A 19 mm wide camera pivots between a pair of these at the front of a drone, on M2 side screws. We need 1,600 a year.

Each stands upright between two flat plates, held 25 mm apart by posts. The lower plate is 2.5 mm thick and has a through slot 12.05 x 2.55 mm. Directly above, the upper plate has a blind pocket 17.65 mm long with round ends, 2.65 mm wide and 1.3 mm deep. Both run fore and aft; take their common centre as datum.

The plates' front edges lie 16 mm ahead of it. The camera's pivot, at mid-height, should adjust over some 10 mm and reach that edge, so that the lens sees past it.

There is no room for screws into either plate. The part must not rattle, and nobody should be able to fit it upside down. The upper plate goes on last and is screwed down to the posts.

Since no screw may hold it, the upper plate has to. The shoulders are 25.1 mm apart, 0.1 mm more than the posts, so tightening the upper plate springs it onto them and clamps the part. The height therefore gets a finishing cut.

It is routed from 2.5 mm carbon-epoxy sheet, which suits the slot's width. The lower tab is 12 mm long and 2.4 mm high, and stays inside the lower plate. The upper tab is 15 mm long, too long for the lower slot, so the part cannot go in upside down. At 1.15 mm high it stops short of the pocket's floor. Round reliefs of 2.2 mm clear the cutter's radius from the tabs' corners, and let the shoulders seat flat.

The nose runs 22.5 mm forward and narrows to 16 mm high. A 13 x 2.2 mm slot lets the M2 pivot travel 10.8 mm, to 17.9 mm ahead of the datum, just past the plates' edge.

The model, in CadQuery:

```python
"""Camera plate, lying flat: x runs forward from the datum, y up from mid-height, z through the sheet."""

import cadquery as cq

PLATE_T = 2.5  # the carbon-epoxy sheet
POST_L = 25
CHEEK_PINCH = 0.1  # the shoulders stand this much over the posts, so the upper plate, screwed down, springs onto them and clamps the part
CHEEK_H = POST_L + CHEEK_PINCH
CHEEK_EDGE = 0.2
CHEEK_BACK, CHEEK_FOOT, CHEEK_NOSE, CHEEK_NOSE_H, CHEEK_R = 13.5, 14, 22.5, 16, 2  # the outline: its reach behind the datum, the shoulders' and the nose's reach ahead of it, the nose's height, the corners' radius
PIVOT_X, PIVOT_L, PIVOT_W = 12.5, 13, 2.2  # slot for the camera's M2 side screws
LOWER_TAB_L, LOWER_TAB_H = 12, 2.4
UPPER_TAB_L, UPPER_TAB_H = 15, 1.15  # too long for the lower plate's slot, so that the part can't go in upside down
TAB_LEAD = 0.4
RELIEF_D = 2.2  # takes the cutter's radius out of the tabs' corners

half = CHEEK_H / 2


def draw_tab(outline, way, length, height):
    """Carry the outline, drawn counterclockwise, along a tab and the reliefs on both sides of it."""
    x, y = way * length / 2, way * half
    tip = y + way * height
    lead, relief = way * TAB_LEAD, way * RELIEF_D
    return (
        outline.lineTo(x + relief, y)
        .threePointArc((x + relief / 2, y - relief / 2), (x, y))
        .lineTo(x, tip - lead)
        .lineTo(x - lead, tip)
        .lineTo(-x + lead, tip)
        .lineTo(-x, tip - lead)
        .lineTo(-x, y)
        .threePointArc((-x - relief / 2, y - relief / 2), (-x - relief, y))
    )


outline = cq.Workplane("XY").moveTo(-CHEEK_BACK, -half)
outline = draw_tab(outline, -1, LOWER_TAB_L, LOWER_TAB_H)
outline = (
    outline.lineTo(CHEEK_FOOT, -half)
    .lineTo(CHEEK_NOSE, -CHEEK_NOSE_H / 2)
    .lineTo(CHEEK_NOSE, CHEEK_NOSE_H / 2)
    .lineTo(CHEEK_FOOT, half)
)
outline = draw_tab(outline, 1, UPPER_TAB_L, UPPER_TAB_H)
outline = outline.lineTo(-CHEEK_BACK, half).close()

plate = (
    outline.extrude(PLATE_T)
    .edges("|Z")
    .filter(lambda edge: abs(edge.Center().x) > CHEEK_BACK - CHEEK_R)  # the corners beyond the tabs
    .fillet(CHEEK_R)
    .faces("|Z")
    .edges()
    .chamfer(CHEEK_EDGE)
)
pivot = cq.Workplane("XY").center(PIVOT_X, 0).slot2D(PIVOT_L, PIVOT_W).extrude(PLATE_T)

result = plate.cut(pivot)
```
